A toy's handset has 27 keys, each of which must close a printed contact on the circuit board below when a child presses with under 3 N. From a point on the handset's middle line, 41 mm above its lower end:
- fourteen plain keys of 12.5 x 6.2 mm: at 7.1, 21.3 and 35.5 mm either side, 1.4 mm down; at 21.3 and 35.5 mm, 9.8 mm down; at 7.1 and 21.3 mm, 18.2 mm down
- two groups of five, centred 25.5 mm either side and 18 mm up, with outer keys 11.5 mm across and 10 mm up and down from the centre
- three on the middle line, 22 and 11.8 mm up and 9.8 mm down

A rigid frame guides the keys in windows 0.2 mm larger all round. Its underside is 2 mm above the board and its face 4.2 mm; its rim and posts end 1.1 mm above the board.

One sheet of silicone replaces 27 loose keys with their springs. It is pressed in a shut mould, in which 27 bought carbon pills, 4 mm across, are laid first and bond to the keys.

The sheet is 1.1 mm thick, about 90 x 60 mm, and the frame clamps it by its edge and posts. Each key stands on a skirt that slopes at 45° and is 0.3 mm thick. The skirt snaps through and springs back; in 45 Shore A rubber I estimate 1.9 N, to be tested.

The pill hangs 0.8 mm above the board, which is the stroke. Key tops lie 5.3 mm above the board, so they stand 1.1 mm out of the frame and can still be pressed fully. Their sides lean 2° to keep them free in the windows.

A pressed key would trap air under its skirt. Channels 1 mm wide and 0.3 mm deep under the sheet join neighbouring pockets, and those of each row, of each group of five and of the middle line run on to the sheet's edge. If they only joined pockets, the upper two keys on the middle line would share some 440 mm³ of air. A full stroke of one takes up about 90 mm³ of it, which would raise the pressure by 26 kPa; on 115 mm² that is about 3 N on top of the skirt's force, if the clamped edge seals. Through the outlet, a stroke in 0.05 s drives the 90 mm³ out of 0.3 mm² at 6 m/s. I estimate that this takes 0.2 kPa, or 0.02 N on the key.

The part in build123d (millimetres):

```python
"""Key mat. Each key stands on a sloping skirt, and presses its carbon pill on the board.

It is drawn in its place in the handset: u from the middle line, v from the lower end, w from the seam, 8 mm behind the board's face.
It is then moved, so that its origin lies at v = 41, 1.3 mm above the board. Z is up, and the keys point to -Y.
"""

import math
from functools import cache
from build123d import *

DRAFT, PIN_DRAFT, SHELL_DRAFT, SHUT_DRAFT = 0.8, 0.6, 1.5, 3  # degrees; the last on the edges of deep openings, where the mould's halves shut on each other


def pairs(*places):
    """Each place and its twin across u = 0."""
    return [(way * u, v) for u, v in places for way in ((1, -1) if u else (1,))]


SURROUND = [(14, 70.5, 1), (17.5, 75.6, 1), (32.5, 75.6, 1), (35.5, 70.8, 1), (43, 67, 1), (43, 50, 1), (39, 46.8, 0.6), (44, 45, 1), (44, 25.5, 2), (30, 25.5, 0.6), (30, 17.5, 2)]
CLUSTER, CLUSTER_STEP, MODE_KEY = (25.5, 59), (11.5, 10), 10
ARROW_KEY = [(6, 3.5), (9.6, 0.4), (5, -3.5)]
DEMO_KEY = [(6.6, 66.8), (8.4, 60.8), (7.4, 59.2)]
PROGRAM_KEY = [(6.5, 57.2), (7.8, 55.5), (7.8, 51.6), (0, 48.3)]
STOP_KEY, STOP_Z = [(6, 3.2), (9, 0), (6, -3.2)], 31.2
KEY_SIZE, KEY_PITCH, KEY_ROWS = (12.5, 6.2), 14.2, [(39.6, (0, 1, 2)), (31.2, (1, 2)), (22.8, (0, 1))]
KEY_BOARD_W, MAT_T, KEY_TOP_W, KEY_TRAVEL, PILL_D, PILL_T = 8, 1.1, 13.3, 0.8, 4, 0.5
SKIRT, SKIRT_T, MAT_VENT = 0.8, 0.3, (1, 0.3)  # a key's skirt runs as far out as down, and by estimate snaps through at 1.9 N in 45 Shore A; the air channels under the mat
MAT_RIM = (-0.5, 1.1)
AA_Z = 41


def blend(rows, t):
    """The point at t (0 to 1) of the smooth curve that the rows guide: a clamped cubic B-spline."""
    spans = len(rows) - 3
    knots = [0] * 3 + list(range(spans + 1)) + [spans] * 3
    s = t * spans
    k = min(max(int(s), 0), spans - 1)
    near = list(rows[k:k + 4])
    for level in (1, 2, 3):
        for i in range(3, level - 1, -1):
            share = (s - knots[k + i]) / (knots[k + i + 4 - level] - knots[k + i])
            near[i] = [a + share * (b - a) for a, b in zip(near[i - 1], near[i])]
    return near[3]


def arch(row, s):
    """The point at s (0 to 2) of a row's section, from one rim over the crown to the other."""
    along, low, high, depth, flank, crown = row
    t = 1 - abs(1 - s)
    b1, b2, b3 = 3 * t * (1 - t) ** 2, 3 * t * t * (1 - t), t ** 3
    across = math.copysign(1 - b3 - b2 * (1 - crown), s - 1)
    return Vector((low + high) / 2 + across * (high - low) / 2, along, depth * (b1 * flank + b2 + b3))


def rounded(points, grow=0.0):
    """A closed wire through corners (u, v) or (u, v, radius), moved outward by grow."""
    spots = [Vector(*p[:2]) for p in points]
    sense = math.copysign(1, sum(a.cross(b).Z for a, b in zip(spots, spots[1:] + spots[:1])))
    corners = []
    for i, point in enumerate(points):
        come, go = (spots[i] - spots[i - 1]).normalized(), (spots[(i + 1) % len(spots)] - spots[i]).normalized()
        turn = math.atan2(come.cross(go).Z, come.dot(go)) * sense
        out = (come + go).normalized().cross(Vector(0, 0, sense))
        tip = spots[i] + out * (grow / math.cos(turn / 2))
        radius = max(point[2] + math.copysign(1, turn) * grow, 0.1) if len(point) > 2 else 0
        back = radius * abs(math.tan(turn / 2))
        corners.append((tip - come * back, tip - out * math.copysign(radius / math.cos(turn / 2) - radius, turn), tip + go * back, radius))
    edges = []
    for (start, middle, end, radius), following in zip(corners, corners[1:] + corners[:1]):
        if radius:
            edges.append(Edge.make_three_point_arc(start, middle, end))
        edges.append(Edge.make_line(end, following[0]))
    return Wire(edges)


def both_sides(points):
    """A whole outline from its +u half."""
    return list(points) + [(-p[0], *p[1:]) for p in reversed(points) if p[0]]


def oblong(u0, u1, v0, v1, radius=None):
    return [(u, v, radius) if radius else (u, v) for u, v in ((u0, v0), (u1, v0), (u1, v1), (u0, v1))]


class Half:
    """One side of a parting plane. Places are (u, v) in the plane and w away from it; prisms and pins have draft unless it is set to 0."""

    def __init__(self, plane, way=1):
        self.plane, self.way = plane, way
        self.pull = plane.z_dir * way

    def at(self, u, v, w=0):
        return self.plane.from_local_coords((u, v, self.way * w))

    def level(self, w):
        return self.plane.offset(self.way * w)

    def seat(self, at, w):
        """Where a piece stands whose z points away from the parting, and whose y is v."""
        return Plane(self.at(*at, w), x_dir=self.plane.y_dir.cross(self.pull), z_dir=self.pull).location

    @cache
    def skin(self, rows, grow=0.0, swell=None):
        """A sculpted half body, grown outward by grow. A row is (v, u from, u to, depth, fullness of flank, of crown).

        swell: (centre, half sizes, height) of a dome on it.
        """
        count, step, lean = 4 * (len(rows) - 3), 1e-3, math.tan(math.radians(SHELL_DRAFT))

        def spot(t, s):
            row = blend(rows, t)
            along = arch(blend(rows, min(t + step, 1)), s) - arch(blend(rows, max(t - step, 0)), s)
            normal = (arch(row, min(s + step, 2)) - arch(row, max(s - step, 0))).cross(along).normalized()
            if t in (0, 1):
                normal = Vector(0, 2 * t - 1, 0)
            if s in (0, 2):
                normal = Vector(normal.X, normal.Y, 0).normalized()
            point, dome = arch(row, s), 0
            if swell:
                spread = sum(((p - c) / r) ** 2 for p, c, r in zip(self.at(*point), *swell[:2]))
                dome = swell[2] * math.log1p(math.exp(4 * (1 - spread))) / 4 if 0 < t < 1 else 0
            return self.at(*(point + normal * (grow + dome - point.Z * lean)))

        dome = Face.make_surface_from_array_of_points([[spot(i / count, j / 12) for j in range(25)] for i in range(count + 1)], tol=0.01, min_deg=3, max_deg=3)
        rims = sorted(dome.edges(), key=lambda e: abs(self.plane.to_local_coords(e @ 0.5).Z))
        chords = [Edge.make_line(e @ 0, e @ 1) for e in rims[2:]]
        caps = [Face(Wire([e, chord])) for e, chord in zip(rims[2:], chords)]
        return Solid(Shell([dome, *caps, Face(Wire(rims[:2] + chords))]))

    def only(self, shape):
        """What lies on this side of a shape."""
        return shape & self.prism(oblong(-300, 300, -300, 300), 0, 100, draft=0)

    def wedge(self, shape, u0, u1, v0, v1):
        """What lies on this side of a shape, between faces that have draft."""
        return shape & self.prism(oblong(u0, u1, v0, v1), 0, 30, draft=PIN_DRAFT)

    def prism(self, outline, start, end, grow=0.0, draft=DRAFT):
        """An outline drawn from w = start to w = end, narrowing as it goes."""
        less = abs(end - start) * math.tan(math.radians(draft))
        return Solid.make_loft([self.level(start) * rounded(outline, grow), self.level(end) * rounded(outline, grow - less)], ruled=True)

    def opening(self, outline, end, true_at, grow=0.0):
        """An opening in the seam, whose edges lean for the mould's halves to shut on. It has the outline's size at w = true_at."""
        return self.prism(outline, -1, end, grow + (true_at + 1) * math.tan(math.radians(SHUT_DRAFT)), SHUT_DRAFT)

    def turned(self, at, profile):
        """A profile of (radius, w) revolved about the pull."""
        return Solid.revolve(Face(Wire.make_polygon([self.at(at[0] + r, at[1], w) for r, w in profile])), 360, Axis(self.at(*at), self.pull))

    def pin(self, at, d, start, end, draft=PIN_DRAFT, lead=0.0):
        """A round boss or hole of diameter d at w = start, narrowing to w = end; lead flares (+) or chamfers (-) its start."""
        r, way = d / 2, math.copysign(1, end - start)
        mouth = [(r + lead, start), (r, start + way * abs(lead))] if lead else [(r, start)]
        return self.turned(at, [(0, start), *mouth, (r - abs(end - start) * math.tan(math.radians(draft)), end), (0, end)])


FRONT = Half(Plane.XZ)


def stroke(points, width):
    """The outline of a line of that width."""
    spots = [Vector(*p) for p in points]
    ways = [(b - a).normalized() for a, b in zip(spots, spots[1:])]
    outs = [(a + b).cross(Vector(0, 0, 1)) * (width / 2 / (1 + a.dot(b))) for a, b in zip(ways[:1] + ways, ways + ways[-1:])]
    return [(p.X, p.Y) for p in [s + o for s, o in zip(spots, outs)] + [s - o for s, o in zip(spots[::-1], outs[::-1])]]


def keys():
    """The middle and the outline of each of the 27 keys."""
    def shifted(outline, x, z):
        return (x, z), [(x + u, z + v, 0.8) for u, v in outline]

    arrow, (dx, dz), found = both_sides(ARROW_KEY), CLUSTER_STEP, []
    for x, z in pairs(CLUSTER):
        found += [shifted(oblong(-MODE_KEY / 2, MODE_KEY / 2, -MODE_KEY / 2 + 0.3, MODE_KEY / 2 - 0.3), x, z)]
        found += [shifted([(u, way * v) for u, v in arrow], x, z + way * dz) for way in (1, -1)]
        found += [shifted([(way * v * 1.2, u * 0.92) for u, v in arrow], x + way * dx, z) for way in (1, -1)]
    for outline in (DEMO_KEY, PROGRAM_KEY):
        middle = (outline[0][1] + outline[-1][1]) / 2
        found.append(shifted([(u, v - middle) for u, v in both_sides(outline)], 0, middle))
    found.append(shifted(both_sides(STOP_KEY), 0, STOP_Z))
    plain = oblong(-KEY_SIZE[0] / 2, KEY_SIZE[0] / 2, -KEY_SIZE[1] / 2, KEY_SIZE[1] / 2)
    return found + [shifted(plain, *at) for z, columns in KEY_ROWS for at in pairs(*(((i + 0.5) * KEY_PITCH, z) for i in columns))]


MAT_TOP_W, PILL_W = KEY_BOARD_W + MAT_T, KEY_BOARD_W + KEY_TRAVEL
KEY_FOOT_W = MAT_TOP_W + SKIRT
MAT_MIDDLE = Pos(FRONT.at(0, AA_Z, PILL_W + PILL_T))  # the mat's origin, level with the backs of the pills


def mat_pockets():
    """The room under each key and its skirt, round the post that carries the pill."""
    inside, pockets = SKIRT_T * math.sqrt(2), []
    for at, key in keys():
        rims = [FRONT.level(w) * rounded(key, out - inside) for w, out in ((KEY_BOARD_W, SKIRT), (MAT_TOP_W, SKIRT), (KEY_FOOT_W, 0))]
        pockets.append(Solid.make_loft(rims, ruled=True).cut(FRONT.pin(at, PILL_D, PILL_W + PILL_T, KEY_FOOT_W, 0)))
    return pockets


def mat_vents():
    """Channels from pocket to pocket and out at the sheet's edge, so that a pressed key traps no air."""
    (width, depth), (x, z), (dx, dz) = MAT_VENT, CLUSTER, CLUSTER_STEP
    side, top = (max(corner[i] for corner in SURROUND) + 2 * MAT_RIM[1] for i in (0, 1))  # beyond the sheet's edge
    rows = [[(-side, height), (side, height)] for height, _ in KEY_ROWS]
    lines = rows + [[(0, PROGRAM_KEY[0][1] - 2), (0, top)]] + [line for u, _ in pairs(CLUSTER) for line in ([(u, z - dz), (u, top)], [(u - dx, z), (u + dx, z)])]
    return [FRONT.prism(stroke(line, width), KEY_BOARD_W, KEY_BOARD_W + depth, draft=0) for line in lines]


with BuildPart() as mat, Locations(MAT_MIDDLE.inverse()):
    add(FRONT.prism(both_sides(SURROUND), KEY_BOARD_W, MAT_TOP_W, grow=MAT_RIM[1], draft=0))
    add([FRONT.prism(key, MAT_TOP_W, KEY_FOOT_W, grow=SKIRT, draft=45) for _, key in keys()])
    add([FRONT.prism(key, KEY_FOOT_W, KEY_TOP_W, draft=2) for _, key in keys()])
    add(mat_pockets(), mode=Mode.SUBTRACT)
    add(mat_vents(), mode=Mode.SUBTRACT)

result = mat.part
```
